A flat pull rod moves a finger link by a peg. The link lies 6.4 mm to one side of the rod, centre to centre, so a peg held only in the rod would tilt. This part holds the peg's other end, 3.2 mm beyond the link.

- Datum: the peg's axis, with the rod running to the rear.
- The peg ends in a tenon 3 x 3 mm and 3 mm long.
- A wider pin from the rod, 11 mm behind the peg, ends in a tenon 6 mm along the rod, 3 mm across and 3 mm long.
- The rod pulls with 25.5 N in all, to the rear.
- Fixed plates pass underneath, at least 5.9 mm below the peg's axis. The part must never touch them.
- It goes on last, by hand, and must come off again for repairs.
- 12,000 a year.

The link sits twice as close to this part as to the rod, so two thirds of the pull, 17 N, arrives here. The wide pin behind the peg hands it back to the rod.

A small strap with round ends does this: 22 mm long and 9.5 mm wide, laser-cut from 3 mm birch plywood with the grain along the pull. Its lower edge is 4.75 mm below the peg's axis, which keeps it at least 1.15 mm clear of the plates.

Both holes are tight, 2.8 x 2.9 and 5.8 x 2.9 mm, so the cap holds by friction and can be prised off. In front of the peg's hole there are at least 3.1 mm of wood. The pull shears it at 17 / (2 x 3.1 x 3) = 0.91 MPa, which is little even for plywood.

CAD program (FreeCAD, mm):

```python
"""Rod cap."""

import FreeCAD as App
import Part
from FreeCAD import Vector

T = 3
GRIP, FACE_GRIP = 0.2, 0.1      # a mortise is this much smaller than its tab or peg: between the cut edges, and across the sheet
SHOULDER = 0.5
BOSS = 4.75                     # radius of a link's end
KEY_W = 7
ROD_KEY = 11


def bar(xa, xb, radius):
    """Two round ends and the tangents between them."""
    z = -T / 2
    a_top, a_bottom = Vector(xa, radius, z), Vector(xa, -radius, z)
    b_top, b_bottom = Vector(xb, radius, z), Vector(xb, -radius, z)
    outline = Part.Wire([
        Part.Arc(a_top, Vector(xa - radius, 0, z), a_bottom).toShape(),
        Part.LineSegment(a_bottom, b_bottom).toShape(),
        Part.Arc(b_bottom, Vector(xb + radius, 0, z), b_top).toShape(),
        Part.LineSegment(b_top, a_top).toShape(),
    ])
    return Part.Face(outline).extrude(Vector(0, 0, T))


def mortise(x, length=T, thickness=T):
    """Tight hole for a peg or tab."""
    length, width = length - GRIP, thickness - FACE_GRIP
    return Part.makeBox(length, width, 2 * T, Vector(x - length / 2, -width / 2, -T))


part = bar(-ROD_KEY - 1.5, 0, BOSS)
part = part.cut(mortise(0))
part = part.cut(mortise(-ROD_KEY, length=KEY_W - 2 * SHOULDER))

result = part
Part.show(result)
```
